Encoder batteries sit in a shallow bay in the side of a robot's cast base, and someone changes them every few years through an opening that must otherwise keep out dust and splashes (IP54). From the middle of the opening, which is 112 mm wide and 62 mm high, the surrounding flat runs 78 mm to each side and about 70 mm up, or 55 mm up at its sides, and the floor is 54 mm below; the head of a screw plug, 17 mm across and 3 mm high, stands on the flat 60 mm to the right and 59 mm up; six M4 threads lie at 0 and 64 mm to either side, 40 mm above and below, and a foam seal is squeezed to 1 mm on 10 mm washers at the screws. Nothing presses on the lid but that foam and the odd boot, and 300 are wanted a year.

A flat lid is enough, since the bay is sunk into the base and holds everything below the seal. It is laser cut from DC01 sheet, which needs no tooling, and powder-coated.

At 146 × 98 mm it reaches 9 mm past the screws' centres and leaves a band of foam round the opening, 17 mm wide at the sides and 18 mm above and below. It stays 5 mm off the floor and 1.5 mm below the plug's head.

The thickness follows from the longest gap between screws, 80 mm. If the foam pushes with 0.05 MPa, a 17 mm strip of 2.5 mm sheet bows by about 0.1 mm, a small part of the 0.5 mm by which a 1.5 mm foam is squeezed. Six holes of 4.5 mm take the M4 screws, and the corners are rounded to 6 mm.

The model, in CadQuery:

```python
"""Battery cover."""

import cadquery as cq

CLEARANCE = {3: 3.4, 4: 4.5, 5: 5.5, 6: 6.6, 8: 9, 10: 11, 12: 13.5, 16: 17.5}
HATCH_W = 146
HATCH_H = 98
HATCH_T = 2.5
HATCH_POINTS = [(x, z) for x in (-64, 0, 64) for z in (-40, 40)]


cover = (
    cq.Workplane("XY")
    .rect(HATCH_W, HATCH_H)
    .extrude(HATCH_T)
    .edges("|Z")
    .fillet(6)
    .cut(
        cq.Workplane("XY")
        .pushPoints(HATCH_POINTS)
        .circle(CLEARANCE[4] / 2)
        .extrude(HATCH_T)
    )
)

result = cover
```
